- One of the uprights of a wheeled garden stand. Origin: the leg's axis, at the surface it stands on.
- Below: a rail's flat flange, with a 12 mm drain hole 5.5 mm off the axis. The rail's upright flange touches the leg at x = −20 mm, and the inside bend between the flanges has a 4 mm radius.
- Above: two frame angles rest on its end, 447 mm up, along the x = −20 and y = −20 sides.
- A corner plate covers those same two sides from 342 mm up. One M6 bolt runs along x at y = −7.5, z = 395. Another runs along y at x = −7.5, z = 375.
- An M8 bolt runs along x at y = 0, z = 25, and clamps a 25 mm round tie against the x = +20 side.
- Carries 1,140 N down, and a 300 N sideways push at the top.
- The buyer tightens M6 to 4 N m and M8 to 7 N m.
- Rained on and watered daily. 20,000 a year of this hand.

Flat faces on all four sides and a hollow that can drain point to square tube: 40 × 40 mm, 2 mm wall, galvanised inside and out. The load is small for it. Even at the bevelled foot, 1,140 N on about 208 mm² is under 6 MPa, and the full 300 N push on one leg adds under 50 MPa. The wall has to bear the bolts' clamp instead, and that needs a test at the stated torques.

The tube is sawn square to 447 mm, so the angles sit directly on its end. A 5 mm bevel, ground across the foot on the rail side, clears the 4 mm bend. The leg then stands on its other three walls, with the drain hole inside its bore.

The two 6.6 mm cross holes are 20 mm apart in height, so the bolts pass each other. The foot hole is 9 mm. All are drilled through both walls in a jig before powder coating.

The model, in OpenSCAD:

```openscad
// Leg A.

$fn = 96;

RAIL_Z = 145;  // rail's underside
GUSSET_Z = 491;  // gusset's lower edge
ANGLE_Z = 596;
LEG = 40;
M6_HOLE = 6.6;
M8_HOLE = 9;
GUSSET_T = 2.5;
// the two leg bolts cross at different heights
LEG_BOLT = 15;
LOW_BOLT = 33;
HIGH_BOLT = 53;
// the wall must bear the M6 and M8 bolts' clamp, still to be tested
WALL = 2;
TUBE_R = 3;
RAIL_T = 4;
RAIL_R = 4;
LEG_Z = RAIL_Z + RAIL_T;
LEG_L = ANGLE_Z - LEG_Z;
LEG_HOLE = GUSSET_T + LEG / 2 - LEG_BOLT;  // bolt lines, from the leg's middle toward the gusset's fold
FOOT_BEVEL = RAIL_R + 1;  // clears the rail's bend
TIE_Z = 174;
eps = 0.01;

module rounded_square(size, r) {
    offset(r = r) square(size - 2 * r, center = true);
}

module square_tube(size, length) {
    linear_extrude(length)
        difference() {
            rounded_square(size, TUBE_R);
            rounded_square(size - 2 * WALL, TUBE_R - WALL);
        }
}

LOW_HOLE = GUSSET_Z + LOW_BOLT - LEG_Z;
HIGH_HOLE = GUSSET_Z + HIGH_BOLT - LEG_Z;
FOOT_HOLE = TIE_Z - LEG_Z;

module through_hole(d) {
    cylinder(d = d, h = LEG + 2 * eps, center = true);
}

// The two gusset holes and the foot hole.
module leg_holes(side, x_bolt, y_bolt) {
    translate([0, side * LEG_HOLE, x_bolt]) rotate([0, 90, 0]) through_hole(M6_HOLE);
    translate([-LEG_HOLE, 0, y_bolt]) rotate([90, 0, 0]) through_hole(M6_HOLE);
    translate([0, 0, FOOT_HOLE]) rotate([0, 90, 0]) through_hole(M8_HOLE);
}

module bevel() {
    rotate([90, 0, 0])
        linear_extrude(2 * LEG, center = true)
            polygon([
                [-LEG / 2 - eps, -eps],
                [FOOT_BEVEL - LEG / 2 + eps, -eps],
                [-LEG / 2 - eps, FOOT_BEVEL + eps]
            ]);
}

difference() {
    square_tube(LEG, LEG_L);
    leg_holes(-1, HIGH_HOLE, LOW_HOLE);  // front left and back right
    bevel();
}
```
